In the control unit of a home battery, a two-pole breaker clips to a 90 mm length of 35 mm DIN rail that stands upright. Something has to hold that rail on the mounting plate.

- The rail's middle is 50 above the plate. It has slots 5.3 wide at its middle and 25 above and below.
- The plate has two M4 threads, 13 behind the rail's back face and 13 to either side of its middle.
- The hood leaves 95 above the plate.
- The breaker weighs 0.4 kg. A hand works its toggle with 25 N sideways, 86 in front of the rail's back.
- Dry, closed housing. Wires pass close by, so there must be no sharp edges.
- 10,000 a year.

A plain angle is enough: a foot 22 deep on the plate and an upright 85 high behind the rail. It is stamped from 1.5 mm galvanised sheet, which needs no paint in a dry housing, and tumbled so that its edges don't cut a wire.

Switching twists the upright, because the toggle is far out in front. The torque is 25 × 86 = 2,150 Nmm. In a strip 44 wide and 1.5 thick that gives 3 × 2,150 / (44 × 1.5²) = 65 MPa, which the steel bears.

The rail is held at its two outer slots, through M4 threads 25 and 75 above the plate. Each thread is cut in a drawn collar, 2.8 long with the sheet, so no loose nuts are needed behind the upright. The foot has two 4.5 mm clearance holes over the plate's threads.

The part in build123d (millimetres):

```python
"""Breaker bracket. Stands on z = 0 with the rail's back face on x = 0; the breaker is toward +x."""

from build123d import *

CLEAR = {2.5: 2.9, 3: 3.4, 3.5: 4, 4: 4.5, 5: 5.5, 6: 6.6, 8: 9, 10: 11}  # clearance holes
COLLAR_H = {1: 1.1, 1.2: 1.3, 1.5: 1.3, 2: 1.3}  # tapped collar, by thickness of sheet: with it M4 has three turns or more
SIDES = (-1, 1)
PLATE_T = 1.5
PLATE_TOP = 53
PORT_Z = 94
TRIP_W = 18
RAIL_SLOT_PITCH = 25
RAIL_Z = PORT_Z + TRIP_W / 2
BRACKET_W, BRACKET_SCREWS = 44, [(-13, -13), (-13, 13)]
DOWN = (Align.CENTER, Align.CENTER, Align.MAX)


def strip(points, t, r=None):
    """Section of a sheet t thick, bent along its middle line with the inside radius r (one thickness if left out)."""
    with BuildSketch() as section:
        with BuildLine() as middle:
            FilletPolyline(*points, radius=(r or t) + t / 2)
        trace(middle.line, line_width=t)
    return section.sketch


def folded(points, t, plane, start, end, r=None):
    """That section on a plane, from start to end along the plane's normal."""
    with BuildPart() as sheet:
        with BuildSketch(plane.offset(start)):
            add(strip(points, t, r))
        extrude(amount=end - start, dir=plane.z_dir)
    return sheet.part


def tapped(sheet, places, d, t):
    """The sheet with an extruded, tapped collar at each place; a place's z points to the screw's head."""
    with BuildPart() as part:
        add(sheet)
        with Locations(*places):
            Cylinder((d + t) / 2, t + COLLAR_H[t], align=DOWN)
            Cylinder(d / 2, t + COLLAR_H[t], align=DOWN, mode=Mode.SUBTRACT)
    return part.part


def facing(origin, normal):
    """A place whose z points along normal."""
    return Plane(origin, x_dir=(0, 1, 0) if normal[0] else (1, 0, 0), z_dir=normal).location


middle = RAIL_Z - PLATE_TOP
with BuildPart() as bracket:
    add(folded([(-22, PLATE_T / 2), (-PLATE_T / 2, PLATE_T / 2), (-PLATE_T / 2, middle + RAIL_SLOT_PITCH + 10)], PLATE_T, Plane.XZ, -BRACKET_W / 2, BRACKET_W / 2))
    with Locations(*BRACKET_SCREWS):
        Hole(CLEAR[4] / 2)

result = tapped(bracket.part, [facing((0, 0, middle + s * RAIL_SLOT_PITCH), (1, 0, 0)) for s in SIDES], 4, PLATE_T)
```
